At the tail of a small sorting robot one piece must carry a tipping tray's arm, a castor and a position switch. Taking the chassis top at the robot's centre as datum, with y to the tail, it screws down at x -54, -27 and 48, y 61.5, shares a battery strap's screw at (0, 63.2), and holds a 6 mm pivot spigot at x -70, z 36 whose shoulder bears at y 72 under up to 120 N; the arm, centred on y 82, rests at x 46 with its underside at z 47. The castor's guide, 11.9 mm across, comes up at (0, 93) against a face at z 29 with M3 at x ±13 and brings 15 N at y 101, the switch takes M3 at x -47, z 26 and 35, a charging plug crosses at x 26 above z 18, 6 mm drivers rise at x -19 and 34, y 82, and 1,000 are needed yearly.

All these interfaces lie on a cross wall or on ledges square to it, so one laser-cut blank of 2 mm S355 makes them with three bent tabs. A foot goes inward over the chassis, and a castor shelf and an arm rest go outward. It is zinc plated.

- **Pivot hole:** reamed after bending, so its height is true to the foot. A tall ear carries it, along with the switch.
- **Wall:** only 11.5 above the chassis between its uprights, so the charging plug passes over it.
- **Castor shelf:** its neck is 29 wide, which leaves 4.5 to the nearer driver's centre line, and it widens beyond for the two nuts. The 15 N acts 30 from the wall: 15 x 30 / (29 x 2² / 6) = 23 MPa.
- **Arm rest:** 14 wide, 3 below the arm, which leaves room for a rubber pad.

The model, in build123d:

```python
"""Rear frame. Here z = 0 is the floor, so the chassis top, from which the brief measures, lies at z = 16; x and y are the brief's."""

from functools import cache
from build123d import *

BODY_R = 120.5
DECK_Z = 82
ARM_Y = 82
M3_CLEAR = 3.4
CHASSIS_Z = 14
CASTOR_YS = (-91, 93)  # far enough out that a parcel in a corner of the tray doesn't tip the robot
SHEET, BEND_R, CLINCH_D = 2, 2, 4.2
TURN = BEND_R + SHEET  # a bend's outer radius
CHASSIS_TOP = CHASSIS_Z + SHEET
FRAME_Y, FRAME_FOOT_Y, FRAME_SCREW_Y, FRAME_SCREW_XS = 72, 56, 61.5, (-54, -27, 48)
FRAME_XS = (-62, 54)
FRAME_WAIST = 27.5
SHELF_ZS, SHELF_HALF, SHELF_EAR = (33, 47), 14.5, 19  # the castors' shelves, front and rear
REST_X = 47
REST_HALF = 7
REST_Z = 60
HOME_X, HOME_SCREW_ZS = -47, (42, 51)
BATTERY_Y = 18
STRAP_SCREW = 45.2
PIVOT = (-70, 52)
PIVOT_BEARING = (6, 13, 5)
CASTOR_SCREW_X = 13
GUIDE_DS = (10, 33, 12)


def at_y(y):
    """A plane across the robot, with x to the right and z up; it faces the nose."""
    return Plane.XZ.offset(-y)


def outline(points):
    """A closed outline through (x, y) or (x, y, corner radius)."""
    with BuildSketch() as sketch:
        with BuildLine():
            Polyline([p[:2] for p in points], close=True)
        make_face()
        for x, y, r in (p for p in points if len(p) == 3 and p[2]):
            fillet(sketch.vertices().sort_by_distance((x, y, 0))[0], r)
    face = sketch.face()
    return face if face.normal_at().Z > 0 else -face


def mirrored(half):
    """The whole of an outline whose right half is given."""
    return [*half, *((-p[0], *p[1:]) for p in reversed(half))]


def prism(points, plane, length, both=False, taper=0):
    with BuildPart() as body:
        with BuildSketch(plane):
            add(outline(points))
        extrude(amount=length, both=both, taper=taper)
    return body.part


def bend(corner, far, end):
    """The section of a sheet that runs along the second axis to its outer corner, and is bent there to run along the first."""
    (u, v), du, dv = corner, SHEET if far > corner[0] else -SHEET, SHEET if end > corner[1] else -SHEET
    return [(u, v, TURN), (far, v), (far, v + dv), (u + du, v + dv, BEND_R), (u + du, end), (u, end)]


def holes(plane, places, d, reach):
    """Round holes through whatever lies within reach of the plane."""
    with BuildPart() as pins:
        with BuildSketch(plane):
            with Locations(places):
                Circle(d / 2)
        extrude(amount=reach, both=True)
    return pins.part


CASTOR_SCREWS = [(-CASTOR_SCREW_X, 0), (CASTOR_SCREW_X, 0)]
STRAP_SCREWS = [(0, BATTERY_Y + side * STRAP_SCREW) for side in (-1, 1)]


def end_frame(castor_y, shelf_z, pilot, *step):
    """A cross wall, drawn at the tail, with its foot, an ear for the tray's pivot, a rest for the arm and a shelf for the castor; step raises its edge beside the ear."""
    (x0, z0), (left, right), post = PIVOT, FRAME_XS, REST_X - REST_HALF
    top, seat = z0 + 16, Plane((0, castor_y, shelf_z))
    upper = [*mirrored([(SHELF_HALF, FRAME_WAIST, 1), (SHELF_HALF, shelf_z - TURN)]), *step]
    wall = [(left, CHASSIS_TOP), (right, CHASSIS_TOP), (right, REST_Z - TURN), (post, REST_Z - TURN), (post, FRAME_WAIST, 4), *upper, (HOME_X + 9, upper[-1][1], 4), (HOME_X + 9, top, 4),
            (x0 + 8, top, 6), (x0 - 10, z0 + 6, 6), (x0 - 10, z0 - 8, 6), (left, CHASSIS_TOP + TURN + 6, 6)]
    with BuildPart() as rest:
        add(prism(bend((FRAME_Y - SHEET, REST_Z), BODY_R, REST_Z - TURN - 1), Plane.YZ.offset(REST_X), REST_HALF, both=True))
        add(prism([(right, 0), (right, ARM_Y + 6, 3), (post, ARM_Y + 6, 3), (post, 0)], Plane.XY, DECK_Z), mode=Mode.INTERSECT)
    with BuildPart() as shelf:  # its neck lets the driver pass to a tray screw
        add(prism(bend((FRAME_Y - SHEET, shelf_z), BODY_R, shelf_z - TURN - 0.3), Plane.YZ, SHELF_EAR, both=True))
        add(prism(mirrored([(SHELF_HALF, 0), (SHELF_HALF, castor_y - 8, 3), (SHELF_EAR, castor_y - 4, 3), (SHELF_EAR, castor_y + 10, 9)]), Plane.XY, DECK_Z), mode=Mode.INTERSECT)
        add([holes(seat, [(0, 0)], pilot, 3), holes(seat, CASTOR_SCREWS, CLINCH_D, 3)], mode=Mode.SUBTRACT)
    with BuildPart() as frame:
        add(prism(bend((FRAME_Y, CHASSIS_TOP), FRAME_FOOT_Y, top + 1), Plane.YZ, BODY_R, both=True))
        add(prism(wall, Plane.XZ, BODY_R, both=True), mode=Mode.INTERSECT)
        add([rest.part, shelf.part])
        add([holes(Plane.XY.offset(CHASSIS_TOP), [(x, FRAME_SCREW_Y) for x in FRAME_SCREW_XS], M3_CLEAR, 3), holes(at_y(FRAME_Y), [PIVOT], PIVOT_BEARING[0], 3)], mode=Mode.SUBTRACT)
    return frame.part


@cache
def make_rear_frame():
    with BuildPart() as frame:
        add(end_frame(CASTOR_YS[1], SHELF_ZS[1], GUIDE_DS[2] + 0.1))
        add([holes(Plane.XY.offset(CHASSIS_TOP), STRAP_SCREWS[1:], M3_CLEAR, 3), holes(at_y(FRAME_Y), [(HOME_X, z) for z in HOME_SCREW_ZS], CLINCH_D, 3)], mode=Mode.SUBTRACT)
    return frame.part


result = make_rear_frame()
```
